This upright carries the lifting boom of a walk-behind glazing machine. The boom's pivot axis lies 1,097 mm above the floor, in a welded-in boss 45 mm in diameter and 106 mm long; the foot stands on a level plate 92 mm above the floor. The upright leans back 16 degrees, with its centre line 20 mm ahead of the pivot. The pivot pulls on it with up to 16 kN, upward and 12 to 22 degrees back from vertical, and a steering arm welded to its rear adds up to 1 kN m at the foot. Six small vacuum units screw to the rear face in two columns, 24 mm either side of the middle, centred 86, 178 and 270 mm below the pivot, each with two M4 screws 76 mm apart. It works indoors, with occasional rain. Yearly need: 150.

The pull stays within about 6 degrees of the upright's own line, so bending is modest: 16 kN x sin 6 x 1.05 m = 1.8 kN m, or 2.8 kN m with the steering arm. A 150 x 100 x 4 mm hollow section in S355 has a section modulus of about 79,000 mm³, which gives 35 MPa. The pull along the tube adds 16 kN over 1,890 mm², or 8 MPa, so the steel sees 43 MPa of the 355 it can take.

The 100 mm side lies across the machine, so the 106 mm boss stands 3 mm proud on each side for its weld. Its hole is 45.3 mm through both walls; 16 kN over two 4 mm walls is 44 MPa of bearing pressure.

The tube is sawn square 40 mm above the pivot and mitred 16 degrees at the foot, so it stands flat on its plate. Twelve M4 holes go straight into the 4 mm rear wall, which saves a bracket. They are tapped after welding and masked for the powder coat.

CAD program (CadQuery, mm):

```python
"""Mast, drawn upright: z runs up the tube's centre line and x ahead; the boom's pivot axis lies at x = -20, z = 0."""

import math
import cadquery as cq

SLIP = 0.3  # play of a boss or tube in the hole that it is welded into
EDGE_BREAK = 0.3  # on cut edges that a hand meets; those that the tumbler or the mill breaks are drawn square
SIDE_LOW = 92
PIVOT_Z = 1097
MAST_LEAN = 16
MAST_D, MAST_W, MAST_WALL, MAST_AHEAD, MAST_TOP = 150, 100, 4, 20, 40
MAST_FOOT = (SIDE_LOW - PIVOT_Z - MAST_AHEAD * math.sin(math.radians(MAST_LEAN))) / math.cos(math.radians(MAST_LEAN))
BOSS_D = 45
VALVE_Z = -270
FILTER_Z = -178
GAUGE_Z = -86
VACUUM_Y = 24
VACUUM_PITCH = 76


def hollow_section(w, h, wall):
    """EN 10219 hollow section, its outer corners two walls in radius."""
    inside = cq.Sketch().rect(w - 2 * wall, h - 2 * wall).vertices().fillet(wall).reset()
    return cq.Sketch().rect(w, h).vertices().fillet(2 * wall).reset().face(inside, mode="s")


def deburr(piece, axis):
    """Breaks the edges round the piece's first and last face along the axis: bench work, on what is too large to tumble or to clamp."""
    return piece.faces(f"<{axis} or >{axis}").edges().fillet(EDGE_BREAK)


def screw_pair(x, y, pitch):
    return [(x, y - pitch / 2), (x, y + pitch / 2)]


VACUUM_SCREWS = [p for z in (VALVE_Z, GAUGE_Z) for y in (-VACUUM_Y, VACUUM_Y) for p in screw_pair(y, z, VACUUM_PITCH)]
FILTER_SCREWS = [p for y in (-VACUUM_Y, VACUUM_Y) for p in screw_pair(y, FILTER_Z, VACUUM_PITCH)]

foot_plane = cq.Plane(
    origin=(0, 0, MAST_FOOT),
    xDir=(0, 1, 0),
    normal=(math.sin(math.radians(MAST_LEAN)), 0, math.cos(math.radians(MAST_LEAN))),
)
below_foot = cq.Workplane(foot_plane).rect(2 * MAST_D, 2 * MAST_D).extrude(-MAST_D)
boss_hole = (
    cq.Workplane("XZ", origin=(-MAST_AHEAD, 0, 0))
    .circle((BOSS_D + SLIP) / 2)
    .extrude(MAST_W / 2, both=True)
)
screw_holes = (
    cq.Workplane("YZ", origin=(-MAST_D / 2, 0, 0))
    .pushPoints(VACUUM_SCREWS + FILTER_SCREWS)
    .circle(4 / 2)
    .extrude(MAST_WALL)
)

mast = (
    cq.Workplane("XY", origin=(0, 0, MAST_TOP))
    .placeSketch(hollow_section(MAST_D, MAST_W, MAST_WALL))
    .extrude(MAST_FOOT - MAST_TOP - 30)
    .cut(below_foot)
)
mast = deburr(mast, "Z").cut(boss_hole).cut(screw_holes)

result = mast
```
